We need the case that closes the back of a cradle housing and holds the cradle's worm drive in oil. Datum: cradle axis and the housing's rear face.

- Housing: twelve M16 and two 12 mm dowels on 1090.
- Turning hub, 840 across, to 60 behind; its screw heads on 712 reach 76.
- Worm wheel 738 across, 60 wide, centred 190 behind.
- Worm axis level and crosswise, 190 behind, 396 below. Its two bearing carriers have 120 spigots, 190 flanges and four M12 on 160, and seat 265 to either side, the motor's over a 6 mm spacer.
- Two ball bearings 80 x 18, on the axis and 120 above it, rear faces 255 behind.
- Behind them a 168 mm gear on each axis and an 84 mm pinion 240 above. A lid closes this room 384 behind.

Worm thrust is 5.6 kN in the cut and 16.7 kN at the servo's peak. Thirty a year.

The case has to hold the worm true to the wheel while sealing two oil rooms, so I cast it in one piece from GJL-300 with a foam pattern. The flange is then turned, and the worm and gear seats are bored on a mill.

The shell steps down with what turns inside: 1010 mm bore round the hub, then 760 mm round the wheel, which leaves 11 mm. Walls are 20 mm, the back 25 mm. That back wall also carries both ball bearings, in seats 18.5 mm deep with a 70 mm shoulder hole.

The worm runs in a 160 mm tube across the case, bored 120 mm right through, so both carriers sit in one bore. Its ends widen to 190 mm for their flanges. The worm lies at the bottom, where it dips in oil.

The rear gear room is 184 mm wide inside, 8 mm clear of the gears on each side. An O-ring groove seals the 30 mm flange, two dowels place it, and an M16 thread takes a lifting eye.

The part in FreeCAD (millimetres):

```python
"""Drive case. Shuts the housing's back: worm wheel and worm run in its front room, the first two spur pairs in the rear one.

The origin lies on the cradle axis, 700 in front of the housing's rear face; y points up and z forward.
The names of the directions are those of a frame whose z is up: here BACK is up, FRONT is down and DOWN is to the rear.
"""

import FreeCAD as App
import Part
from FreeCAD import Vector

DOWN = Vector(0, 0, -1)
RIGHT = Vector(1, 0, 0)
LEFT = Vector(-1, 0, 0)
FRONT = Vector(0, -1, 0)
BACK = Vector(0, 1, 0)
# Screws are (d, length, grip, places): a place is the seat of a head, its z toward the head; the thread begins grip below it
# Bearings are (bore, outside, width)
# Holes are (d, depth, places, mouth): a place is a hole's mouth, its z looking out; mouth is the thread there
# Threads are (d, pitch, depth)
# Rings are (bore, cord)


def pos(x=0, y=0, z=0):
    return App.Placement(Vector(x, y, z), App.Rotation())


FLIP = App.Placement(Vector(), App.Rotation(Vector(1, 0, 0), 180))


def facing(at, way, across=None):
    """A frame whose z looks along way; unless way lies along z, its y points along +z."""
    if across is None:
        across = RIGHT if abs(way.z) > 0.9 else Vector(-way.y, way.x, 0)
    return App.Placement(Vector(*at), App.Rotation(across, way.cross(across), way, "ZXY"))


def circle_of(diameter, count, z, start=0, turn=App.Placement()):
    return [App.Placement(Vector(0, 0, z), App.Rotation(Vector(0, 0, 1), start + 360 * k / count)) * pos(diameter / 2) * turn
            for k in range(count)]


def grid_of(xs, ys, z, turn=App.Placement()):
    return [pos(x, y, z) * turn for x in xs for y in ys]


def both(half, about=0):
    return about - half, about + half


def worm_ends(half):
    """Seats of the two bearing carriers in a worm's frame, on a housing 2 x half wide: the bell, which also carries the motor and stands on a spacer, and the cap."""
    return pos(0, 0, half + MESH_SPACER), pos(0, 0, -half) * FLIP


def moved(frame, screws):
    d, length, grip, places = screws
    return d, length, grip, [frame * place for place in places]


def pin_holes(d, depth, pins):
    """Reamed holes that grip pins; a pin's place is its lower end."""
    return d - PIN_FIT, depth, [pin * pos(0, 0, depth) for pin in pins], None


PIN_FIT = 0.02
PITCH = {4: 0.7, 5: 0.8, 6: 1, 8: 1.25, 10: 1.5, 12: 1.75, 16: 2, 20: 2.5, 24: 3}
CLEAR = {4: 4.5, 5: 5.5, 6: 6.6, 8: 9, 10: 11, 12: 13.5, 16: 17.5, 20: 22, 24: 26}
G12 = (20.96, 1.814, 18)
M10X1 = (10, 1, 11)
LEAD_IN = 2
GROOVE = {2: (2.7, 1.6), 3: (4, 2.4), 4: (5.4, 3.2), 5: (6.7, 4)}  # O-ring cord: width, depth
GASKET_GAP = 1.25
THROW = 120  # between the axes of the two ball bearings
B6208 = (40, 80, 18)
BELL_SPIGOT = 120
BELL_FLANGE = 190
BELL_FOOT = 20
BELL_BOLTS = 160
MESH_SPACER = 6  # ground to shift the dual-lead worm: 1 less takes up 0.015 of backlash
BELL_SCREWS = (12, 45, BELL_FOOT, circle_of(BELL_BOLTS, 4, BELL_FOOT))
WORM_CAP_Z = (-50, 16)
WORM_CAP_SCREWS = (12, 35, WORM_CAP_Z[1], circle_of(BELL_BOLTS, 4, WORM_CAP_Z[1]))
HOUSING_Z = (-700, -290)
RING_DOWEL = (12, 50)
RING_DOWEL_SUNK = 20
CASE_SEAL = (1030, 5)
GEAR_SEAT = B6208[1]
GEAR_SHOULDER = B6208[1] - 10
GEAR_SEAT_DEPTH = B6208[2] + 0.5  # leaves each shaft its end float
CRADLE_WORM_SET = (6, 120, 72)
CRADLE_WHEEL_AT = -890
CRADLE_WORM_HALF = 265
CRADLE_WORM_AT = facing((0, -(CRADLE_WORM_SET[0] * CRADLE_WORM_SET[1] + CRADLE_WORM_SET[2]) / 2, CRADLE_WHEEL_AT), RIGHT, BACK)
CASE_STEPS = [(1130, -730), (1050, -790), (800, -955)]  # the drive case from the housing's back
CASE_ROOM = [(1010, -770), (760, -930)]
CASE_WALL, LID_Z = CASE_STEPS[-1][1], (-1117, -1085)
CASE_SCREWS = (16, 55, 30, circle_of(1090, 12, CASE_STEPS[0][1], 15, FLIP))
CASE_DOWELS = circle_of(1090, 2, HOUSING_Z[0] + RING_DOWEL_SUNK, 0, FLIP)
CASE_EYE = (16, 27, 0, [facing((0, CASE_STEPS[2][0] / 2 + 28, -860), BACK)])
GEAR_BOX_X, GEAR_BOX_Y, GEAR_BOX_WALL, GEAR_BOX_CORNER, GEAR_BOX_FACE = both(116), (-125, 345), 24, 46, LID_Z[1] + GASKET_GAP
LID_SCREWS = (10, 50, GEAR_BOX_FACE - LID_Z[0], grid_of(both(104), (-80, 45, 175, 300), LID_Z[0], FLIP))
LID_DOWEL = (8, 40)
LID_DOWEL_SUNK = 16
LID_DOWELS = [pos(x, y, GEAR_BOX_FACE + LID_DOWEL_SUNK) * FLIP for x, y in ((104, -20), (-104, 240))]
LAY_AT = pos(0, THROW)
PORT_BOSS = 44
GEAR_BOX_FEED, FILLER = facing((0, GEAR_BOX_Y[1], -1045), BACK), facing((0, GEAR_BOX_Y[1], -995), BACK)
WORM_BOSS_D, WORM_LEVEL = BELL_SPIGOT + 40, CRADLE_WORM_AT.Base.y
CASE_PLUGS = [facing((0, GEAR_BOX_Y[0], -1020), FRONT), facing((0, WORM_LEVEL - WORM_BOSS_D / 2 - 8, CRADLE_WHEEL_AT), FRONT)]
SIGHT_GLASSES = [facing((GEAR_BOX_X[0], -32, -1020), LEFT), facing((0, WORM_LEVEL + 12, CRADLE_WHEEL_AT - WORM_BOSS_D / 2 - 8), DOWN)]
CASE_HOLES = [(19, 34, [FILLER, *CASE_PLUGS, *SIGHT_GLASSES], G12), (4, GEAR_BOX_WALL + 2, [GEAR_BOX_FEED], M10X1), pin_holes(LID_DOWEL[0], LID_DOWEL_SUNK, LID_DOWELS),
              (RING_DOWEL[0], RING_DOWEL[1] - RING_DOWEL_SUNK, [dowel * pos(0, 0, RING_DOWEL_SUNK) * FLIP for dowel in CASE_DOWELS], None)]


def rod(d, z, at=App.Placement()):
    """A cylinder between two heights, at a place."""
    return Part.makeCylinder(d / 2, abs(z[1] - z[0]), Vector(0, 0, min(z))).transformed(at.toMatrix())


def turned(start, *steps, at=App.Placement()):
    """The cylinders of a stepped shaft or bore from z = start; each step is (diameter, z at which it ends)."""
    rods = []
    for d, end in steps:
        rods.append(rod(d, (start, end), at))
        start = end
    return rods


def core_of(d, pitch):
    """The stock drill for a thread's core hole."""
    return round(d - pitch, 1) if d - pitch <= 13 else round(2 * (d - pitch)) / 2


def drill(screws):
    """Clearance holes."""
    d, length, grip, places = screws
    return [rod(CLEAR[d], (-grip, 0), place) for place in places]


def tap(*sets):
    """Tapped holes two pitches past the tips, their core holes three pitches further."""
    holes = []
    for d, length, grip, places in sets:
        core, deep, deeper = core_of(d, PITCH[d]), -length - 2 * PITCH[d], -length - 5 * PITCH[d]
        for place in places:
            holes += turned(-grip, (d, deep), (core, deeper), at=place)
    return holes


def drilled(*sets):
    """Plain holes and ports; a port's core hole goes three pitches past its thread."""
    holes = []
    for d, depth, places, mouth in sets:
        depths = {}  # by diameter, the deepest last
        if mouth:
            size, pitch, deep = mouth
            depths[size] = deep
            depths[core_of(size, pitch)] = deep + 3 * pitch
        depths[d] = depth
        holes += [rod(size, (-deep, 0), place) for place in places for size, deep in depths.items()]
    return holes


def lead_in(d, *mouths):
    """Chamfers the mouths of a bore."""
    cone = Part.makeCone(d / 2 - 1, d / 2 + LEAD_IN, LEAD_IN + 1, Vector(0, 0, -LEAD_IN - 1))
    return [cone.transformed(mouth.toMatrix()) for mouth in mouths]


def face_groove(ring, at):
    """A ring-shaped groove in a face."""
    bore, cord = ring
    width, depth = GROOVE[cord]
    inner, outer = both(width, bore + cord)
    return rod(outer, (-depth, 0), at).cut(rod(inner, (-depth, 0), at))


def worm_boss(frame, half):
    return turned(-half, (BELL_FLANGE, 45 - half), (WORM_BOSS_D, half - 45), (BELL_FLANGE, half), at=frame)


def worm_seats(frame, half):
    """The bore through a housing for a worm, with the tapped holes for bell and cap."""
    bell, cap = worm_ends(half)
    return [
        rod(BELL_SPIGOT, both(half), frame),
        *lead_in(BELL_SPIGOT, frame * pos(0, 0, half), frame * cap),
        *tap(moved(frame * bell, BELL_SCREWS), moved(frame * cap, WORM_CAP_SCREWS)),
    ]


def gear_box(inset=0):
    (left, right), (front, back) = [(low + inset, high - inset) for low, high in (GEAR_BOX_X, GEAR_BOX_Y)]
    box = Part.makeBox(right - left, back - front, CASE_WALL - GEAR_BOX_FACE, Vector(left, front, GEAR_BOX_FACE))
    return box.makeFillet(GEAR_BOX_CORNER - inset, [e for e in box.Edges if e.BoundBox.ZLength > 1])


def case_casting():
    bodies = turned(HOUSING_Z[0], *CASE_STEPS)
    bodies += worm_boss(CRADLE_WORM_AT, CRADLE_WORM_HALF)
    bodies.append(gear_box())
    bodies += [rod(PORT_BOSS, (-36, 0), place) for place in (CASE_PLUGS[1], SIGHT_GLASSES[1], *CASE_EYE[3])]
    casting = bodies[0].multiFuse(bodies[1:]).removeSplitter()
    return casting.cut([*turned(HOUSING_Z[0], *CASE_ROOM), gear_box(GEAR_BOX_WALL)])


case = case_casting()
for place in (pos(), LAY_AT):
    case = case.cut(turned(CASE_WALL, (GEAR_SEAT, CASE_WALL + GEAR_SEAT_DEPTH), (GEAR_SHOULDER, CASE_ROOM[-1][1]), at=place))
case = case.cut(worm_seats(CRADLE_WORM_AT, CRADLE_WORM_HALF))
case = case.cut(face_groove(CASE_SEAL, pos(0, 0, HOUSING_Z[0])))
case = case.cut(drill(CASE_SCREWS))
case = case.cut(drilled(*CASE_HOLES))
case = case.cut(tap(LID_SCREWS, CASE_EYE))

result = case.removeSplitter()
Part.show(result)
```
